At the tip of each of a drone's six arms, this piece holds the motor, shelters its speed controller and sheds the controller's heat into the propeller's wash; 300 a year, outdoors up to 50 °C. With the datum where the motor's upright axis crosses the arm's, the arm is a 35 mm tube that ends at x = -37 and has a 4.1 mm hole in its underside at x = -64 to fix its angle. The motor is 88.6 mm across, has a 46 mm spigot 2 mm deep and four M3 threads on a 48 mm square, and pulls up with 172 N and twists with 5.24 N m; the controller measures 67 x 40 x 10 mm, with capacitors of 36 x 18 x 22 mm below, and a lamp with a 37.4 mm spigot closes the outer end.

Barrel, fins, keel and flat top all run the same way, and 300 pieces of 118 mm use 35 m of section a year. That pays for an extrusion die. The section is 6063-T6, 56 mm wide, and milling adds the rest.

The motor seats 30 mm above the tube's axis, over a pocket 68 x 41 mm and 15 mm deep that takes the controller. The pocket opens into the barrel below, where the capacitors hang. Three fins under the barrel stand in the wash. The barrel's outer end is bored 37.5 mm for the lamp.

The inner end is bored 35.1 mm and slit along its top. A 2 mm cross slit frees the two jaws from the motor's seat, so two M4 screws can close them without bending it. Friction shouldn't be all that keeps the motor upright, so an M4 screw through the keel enters the tube's hole.

The model, in build123d:

```python
"""Motor pod."""

from build123d import *

DOWN = (Align.CENTER, Align.CENTER, Align.MAX)
CUT = Mode.SUBTRACT
SIDES = (1, -1)
PITCH = {3: 0.5, 4: 0.7, 5: 0.8, 6: 1.0}
CLEAR = {3: 3.4, 4: 4.5, 5: 5.5, 6: 6.6}
CLAMP_BORE = 35.1
POD_X, POD_W, POD_Z, BARREL_D, POD_BORE, POD_CORNER = (-80, 38), 56, (12, 36), 42, 33.5, 8
SEAT_Z, SEAT_X, POD_SOCKET_X = 30, -45.5, -37
KEEL_W, KEEL_Z, FIN_Z, FIN_W, FINS_Y, FIN_X = 16, -21.5, -27, 2, (-7, 0, 7), -44
GROOVES_Y, GROOVE_W, GROOVE_Z = (-22, -15, -8, 8, 15, 22), 4, 31
SLIT_W, SLIT_X, CLAMP_X, CLAMP_Z, CLAMP_SEAT, CLAMP_TAP = 4, -46, (-72, -56), 24, 12, -10
CROSS_SLIT_W = 2                                                # down to the axis, so that the two jaws can close
KEY_X = -64
CAVITY_X = (-33, 35)
CAVITY_W = 41
CAVITY_Z = 15
CAVITY_R = 6
PILOT_D, PILOT_H, MOTOR_SCREW = 46, 2, 24                       # the motor's spigot, and its four M3 on 48 x 48
LENS_BORE = 37.5
TO_X = Rot(0, 90, 0)
TO_Y = Rot(-90, 0, 0)


def outline(points, plane=Plane.XY):
    with BuildSketch(plane) as sketch:
        with BuildLine():
            Polyline(*points, close=True)
        make_face()
    return sketch.sketch


def spin(profile, axis=Axis.Z, mode=Mode.ADD):
    """Revolves a profile of (diameter, place along the axis)."""
    if axis == Axis.Z:
        revolve(outline([(d / 2, z) for d, z in profile], Plane.XZ), axis, mode=mode)
    else:
        revolve(outline([(x, d / 2) for d, x in profile]), axis, mode=mode)


def drill(places, d, depth):
    """Holes that go down each place's z axis."""
    with Locations(*places):
        Cylinder(d / 2, depth, align=DOWN, mode=CUT)


def tap(places, d, depth, drilled):
    drill(places, d, depth)
    drill(places, d - PITCH[d], drilled)


def pod_section():
    with BuildSketch() as sketch:
        Circle(BARREL_D / 2)
        with Locations((0, POD_Z[0])):
            Rectangle(POD_W, POD_Z[1] - POD_Z[0], align=(Align.CENTER, Align.MIN))
        add(outline([(-KEEL_W / 2, KEEL_Z), (KEEL_W / 2, KEEL_Z), (KEEL_W / 2 + 7, KEEL_Z + 8), (-KEEL_W / 2 - 7, KEEL_Z + 8)]))
        with Locations(*[(y, FIN_Z) for y in FINS_Y]):
            Rectangle(FIN_W, KEEL_Z - FIN_Z, align=(Align.CENTER, Align.MIN))
        with Locations(*[(y, GROOVE_Z) for y in GROOVES_Y]):
            Rectangle(GROOVE_W, 10, align=(Align.CENTER, Align.MIN), mode=CUT)
        Circle(POD_BORE / 2, mode=CUT)
    return sketch.sketch


MOTOR_SCREWS = [(a * MOTOR_SCREW, b * MOTOR_SCREW) for a in SIDES for b in SIDES]

with BuildPart() as part:
    with BuildSketch(Plane.YZ.offset(POD_X[0])):
        add(pod_section())
    extrude(amount=POD_X[1] - POD_X[0])
    with Locations((SEAT_X, 0, SEAT_Z)):
        Box(100, POD_W, 10, align=(Align.MIN, Align.CENTER, Align.MIN), mode=CUT)
    fillet([e for e in part.edges().filter_by(Axis.Z).group_by(Axis.X)[-1] if abs(e.center().Y) > POD_W / 2 - 1], POD_CORNER)
    with Locations((FIN_X, 0, KEEL_Z)):
        Box(100, POD_W, 10, align=(Align.MAX, Align.CENTER, Align.MAX), mode=CUT)
    spin([(0, POD_X[0]), (CLAMP_BORE + 1, POD_X[0]), (CLAMP_BORE, POD_X[0] + 0.5), (CLAMP_BORE, POD_SOCKET_X), (0, POD_SOCKET_X)], Axis.X, CUT)
    drill([Pos(POD_X[1], 0, 0) * TO_X], LENS_BORE, POD_X[1] - CAVITY_X[0])
    drill([(KEY_X, 0, 0)], 4, -KEEL_Z)
    with BuildSketch(Plane.XY.offset(CAVITY_Z)):
        with Locations((sum(CAVITY_X) / 2, 0)):
            RectangleRounded(CAVITY_X[1] - CAVITY_X[0], CAVITY_W, CAVITY_R)
    extrude(amount=SEAT_Z - CAVITY_Z, mode=CUT)
    drill([(0, 0, SEAT_Z)], PILOT_D + 0.1, PILOT_H + 0.5)
    drill([(*p, SEAT_Z) for p in MOTOR_SCREWS], CLEAR[3], SEAT_Z - POD_Z[0])
    with BuildSketch(Plane.XY.offset(POD_Z[1])):            # the clamp's slit
        with Locations((POD_X[0], 0)):
            SlotOverall(2 * (SLIT_X - POD_X[0]), SLIT_W)
    extrude(amount=-POD_Z[1], mode=CUT)
    with Locations((SEAT_X, 0, 0)):
        Box(CROSS_SLIT_W, POD_W, POD_Z[1], align=(Align.MAX, Align.CENTER, Align.MIN), mode=CUT)
    screws = [Pos(x, POD_W / 2, CLAMP_Z) * TO_Y for x in CLAMP_X]
    drill(screws, 8, POD_W / 2 - CLAMP_SEAT)
    drill(screws, CLEAR[4], POD_W / 2)
    tap(screws, 4, POD_W / 2 - CLAMP_TAP, POD_W / 2 - CLAMP_TAP + 3)

result = part.part
```
